At the front of an underwater gripper one body carries the jaws, seals the push rod and closes the dry drive tube. The datum is the rear end of the jaws' slot, z forward on the rod's axis. Two jaws, 12.7 mm thick, turn on 5 mm pins at 15 mm to each side, z = 8, with up to 860 N on a pin. The 10 mm rod moves 8.5 mm, pulls 1,180 N and runs in two bushes 12 mm outside and 10 long. A 5 mm pin with an 8 mm head, 16.5 mm long over all, is put through the rod from above (+y), at z = 11 with the jaws closed. The rod's 18 mm head has flats 11 mm apart and must not turn under 0.8 N m. The tube, bore 33 mm, starts at z = -16, with lock screws 4.5 mm behind. The motor's mount, bore 26 mm, seats at z = -67 and has M3 screws 4.5 and 12.5 mm ahead of that. Outside pressure is 1.5 MPa. 100 a year.

Rod, seals, tube and motor mount share an axis, so I turn one piece of 6061 and mill the rest. The front is 44 mm across with a 12.9 mm slot for the jaws. Spot faces leave ears 5.5 mm thick, so 860 N gives 860 / 2 / (5 x 5.55) = 15.5 MPa at a pin.

Behind it a plug with two O-rings enters the tube. The rod's bushes sit at the two ends of the bore, with two grooves for 2 mm O-rings between them, and the bore there is 10.2 mm, so the rod touches no aluminium in it.

Two posts run back 25 mm to the motor mount and take the screw's closing thrust in compression. The gap between them is 13.3 mm. It takes a 1 mm slide strip on each side with 0.1 mm of epoxy behind it, which leaves 11.1 mm for the rod's 11 mm flats and stops it turning. At full stroke the head meets the plug's end. An M3 port lets grease in at the front.

CAD program (CadQuery, mm):

```python
"""Gripper collar. Carries the jaws' pivots and the rod's seals; its two lined posts guide the rod's head."""

import cadquery as cq

PITCH = {2: 0.4, 2.5: 0.45, 3: 0.5, 4: 0.7, 5: 0.8, 6: 1, 10: 1.5}
BREAK = 0.5  # lead-in chamfer
SIDES = (-1, 1)
UP = (True, True, False)
PLUG_L = 26
PLUG_STEP = 8
MOUTH = 0.7
GROOVES = (-12, -19)
LOCK_Z = -4.5
GROOVE_W = {3: 4.15, 2: 2.65}
SQUEEZE = 0.2
COLLAR_D, COLLAR_Z, COLLAR_WELL, SLOT = 44, (-16, 15), (21, 2), 12.9
GRIP_BORE = 33
JAW_PIVOT = (15, 8)
ROD_PIN = 11
PIN_D = 5
PIVOT_L = 24
SPOT_FACE, PIN_NOTCH, GREASE_Z = 9.525, 9, 3.5
POST_GAP = 13.3
ROD_D = 10
ROD_SEALS = (-14, -21)
ROD_BUSH, ROD_BORE = (12, 10), 10.2  # the rod runs in two polymer bushes and touches no aluminium
POST_D, POST_L, POST_SCREWS = 26, 25, (4.5, 12.5)
PLUG_END = COLLAR_Z[0] - PLUG_L
POST_END = PLUG_END - POST_L
GRIP_THREAD = 7


def tapped(plane, d, depth):
    """A blind tapped hole below the plane: the thread, and two pitches of tap drill."""
    pitch = PITCH[d]
    drill = cq.Workplane(plane).circle((d - pitch) / 2).extrude(-depth - 2 * pitch)
    return cq.Workplane(plane).circle(d / 2).extrude(-depth).union(drill)


def gland(bore, cord):
    """Radius of the floor of an O-ring groove on a plug."""
    return bore / 2 - cord * (1 - SQUEEZE)


def plug(bore, cord, z=0):
    """The outside of a plug with two O-ring grooves, from its shoulder inward."""
    r, points = bore / 2 - 0.05, []
    for top in GROOVES:
        points += [(r, top), (gland(bore, cord), top), (gland(bore, cord), top - GROOVE_W[cord]), (r, top - GROOVE_W[cord])]
    points = [(r + MOUTH, 0), (r + MOUTH, -PLUG_STEP), (r, -PLUG_STEP - MOUTH), *points, (r, 1.4 - PLUG_L), (r - BREAK, -PLUG_L)]
    return [(radius, z + at) for radius, at in points]


COLLAR_REAR = [*plug(GRIP_BORE, 2, COLLAR_Z[0]), (POST_D / 2 - 0.03, PLUG_END), (POST_D / 2 - 0.03, POST_END + BREAK), (POST_D / 2 - 0.03 - BREAK, POST_END)]
COLLAR_FRONT = [(COLLAR_D / 2 - 1.5, COLLAR_Z[1]), (COLLAR_D / 2, COLLAR_Z[1] - 1.5), (COLLAR_D / 2, COLLAR_Z[0] + 1.5), (COLLAR_D / 2 - 1.5, COLLAR_Z[0])]
ROD_GLAND = ROD_D / 2 + 2 * (1 - SQUEEZE)
BUSH_Z = (-ROD_BUSH[1], PLUG_END)
COLLAR_BORE = [(ROD_BUSH[0] / 2, POST_END), (ROD_BUSH[0] / 2, PLUG_END + ROD_BUSH[1]), (ROD_BORE / 2, PLUG_END + ROD_BUSH[1]), (ROD_BORE / 2, BUSH_Z[0]), (ROD_BUSH[0] / 2, BUSH_Z[0]),
               (ROD_BUSH[0] / 2, COLLAR_WELL[1])]

collar = (
    cq.Workplane("XZ")
    .polyline([*COLLAR_BORE, (COLLAR_WELL[0] / 2, COLLAR_WELL[1]), (COLLAR_WELL[0] / 2, COLLAR_Z[1]), *COLLAR_FRONT, *COLLAR_REAR])
    .close()
    .revolve(360, (0, 0), (0, 1))
)
for z in ROD_SEALS:
    collar = collar.cut(cq.Workplane("XY", origin=(0, 0, z)).circle(ROD_GLAND).extrude(-GROOVE_W[2]))
collar = collar.cut(cq.Workplane("XY").box(2 * COLLAR_D, SLOT, COLLAR_Z[1], centered=UP))
collar = collar.cut(cq.Workplane("XY", origin=(0, 0, POST_END)).box(COLLAR_D, POST_GAP, POST_L, centered=UP))

pivots = [(side * JAW_PIVOT[0], JAW_PIVOT[1]) for side in SIDES]
collar = collar.cut(cq.Workplane("XZ").pushPoints(pivots).circle(PIN_D / 2).extrude(COLLAR_D, both=True))
for side in SIDES:
    spot_faces = (
        cq.Workplane("XZ", origin=(0, side * PIVOT_L / 2, 0))
        .pushPoints([(sx * (JAW_PIVOT[0] + SPOT_FACE / 2), JAW_PIVOT[1]) for sx in SIDES])
        .slot2D(2 * SPOT_FACE, SPOT_FACE)  # open to the side, for the clip
        .extrude(-side * COLLAR_D / 2)
    )
    collar = collar.cut(spot_faces)

collar = collar.cut(
    cq.Workplane("XY", origin=(0, COLLAR_D / 2, ROD_PIN - PIN_NOTCH / 2))
    .box(PIN_NOTCH, COLLAR_D, COLLAR_Z[1], centered=UP)  # lets the rod's pin in from above
)

for side in SIDES:
    lock = cq.Plane(
        origin=(side * (GRIP_BORE / 2 - 0.05 + MOUTH), 0, COLLAR_Z[0] + LOCK_Z),
        xDir=(0, 0, 1),
        normal=(side, 0, 0),
    )
    collar = collar.cut(tapped(lock, 3, GRIP_THREAD))

post_screws = [(0, POST_END + z) for z in POST_SCREWS]
collar = collar.cut(cq.Workplane("XZ").pushPoints(post_screws).circle(3 / 2).extrude(POST_D / 2, both=True))  # M3
collar = collar.cut(
    cq.Workplane("XZ", origin=(0, COLLAR_D / 2, GREASE_Z))
    .circle(3 / 2)  # M3
    .extrude((COLLAR_D - COLLAR_WELL[0]) / 2 + 1)
)

result = collar
```
